Design the driven end of a feed roller. Distances run outward from the end face of the roller's tube.

- Tube: 50 mm outside, 3 mm wall, steel. The joint is permanent.
- Bearing: inner ring with a 20 mm bore, from 32.3 to 63.3 mm, its middle at 45 mm. The roller's other end fixes it lengthwise, so leave 1 mm free here.
- Two chain sprockets, 20 mm bore, each 28 mm long, side by side from 63.3 mm. Keyways suit a 6 x 6 mm key.
- Chain pulls at rated torque: 1,140 N at 50 mm from the bearing's middle and 950 N the opposite way at 22 mm. Peaks reach three times that.
- The bearing seat must run true with the finished roller.
- Yearly need: 420. Oil mist and chain oil.

A stepped round part with one keyseat is turned from S235 bar in two set-ups, and then the keyseat is milled. S235 welds readily to the tube.

A plug of 43.7 mm, 12 mm long, centres the journal in the tube's 44 mm bore. The 47 mm collar covers half the tube's wall and leaves a ledge for the weld. Welding pulls the shaft out of line, so the seat is ground to 19.98 mm on the welded roller.

The 25 mm neck stops at 31.3 mm, which leaves the bearing its 1 mm. One keyseat, 50 mm long and 3.5 mm deep, serves both sprockets. It starts at 66.3 mm, outside the bearing, where the shaft must keep its full section.

Bending at the bearing is 1,140 x 0.050 - 950 x 0.022 = 36 N m. On 20 mm that is 46 MPa. Where the keyseat reaches its full width, 1,140 x 0.026 = 30 N m acts on a section about a quarter weaker. That gives about 50 MPa, and 150 MPa at peak.

The model, in FreeCAD:

```python
"""Drive journal."""

import FreeCAD as App
import Part
from FreeCAD import Vector

RIGHT = Vector(1, 0, 0)
LEAD_IN = 0.5
INNER_Y = 320  # half the width between the side plates
SPROCKET_L = 28
KEY_W = 6
KEY_L = 50
KEY_SEAT = 3.5
ROLL_L = 600
ROLL_WALL = 3
PLUG_L, PLUG_PLAY, COLLAR_T = 12, 0.3, 3
SHAFT_D, SHAFT_PLAY, NECK_D = 20, 0.02, 25
CORE_D = 50
UCFC_I = 10  # height of the bearing's middle
UCFC_B = 31  # inner ring's length
UCFC_SHORT = 12.7  # inner ring from the middle to its short end
PLATE_T = 15
END_PLAY = 1
OUTER_Y = INNER_Y + PLATE_T
RING_Y = OUTER_Y + UCFC_I - UCFC_SHORT
SPROCKET_Y = RING_Y + UCFC_B
KEY_Y = SPROCKET_Y + SPROCKET_L


def keyseat(d, z, length):
    """The seat of a DIN 6885 A key, on the +x side of a shaft that lies along z."""
    x = d / 2 - KEY_SEAT
    r = KEY_W / 2
    low, high = z - length / 2, z + length / 2
    a, b = Vector(x, -r, low + r), Vector(x, r, low + r)
    c, d = Vector(x, r, high - r), Vector(x, -r, high - r)
    outline = Part.Wire([
        Part.Arc(a, Vector(x, 0, low), b).toShape(),
        Part.LineSegment(b, c).toShape(),
        Part.Arc(c, Vector(x, 0, high), d).toShape(),
        Part.LineSegment(d, a).toShape(),
    ])
    return Part.Face(outline).extrude(RIGHT * KEY_W)


def journal(tube_d, wall, neck, neck_end, seat, seat_end):
    """A roller's end: plug and collar at the tube's end (z = 0), then neck and bearing seat."""
    plug = Part.makeCylinder((tube_d - 2 * wall - PLUG_PLAY) / 2, PLUG_L, Vector(0, 0, -PLUG_L))
    end = plug.multiFuse([
        Part.makeCylinder((tube_d - wall) / 2, COLLAR_T),
        Part.makeCylinder(neck / 2, neck_end - ROLL_L / 2),
        Part.makeCylinder(seat / 2, seat_end - ROLL_L / 2),
    ]).removeSplitter()
    rims = sorted((e for e in end.Edges if isinstance(e.Curve, Part.Circle)), key=lambda e: e.CenterOfMass.z)
    return end.makeChamfer(LEAD_IN, [rims[0], rims[-1]])


end = journal(CORE_D, ROLL_WALL, NECK_D, RING_Y - END_PLAY, SHAFT_D - SHAFT_PLAY, SPROCKET_Y + 2 * SPROCKET_L + 1)
result = end.cut(keyseat(SHAFT_D, KEY_Y - ROLL_L / 2, KEY_L))
Part.show(result)
```
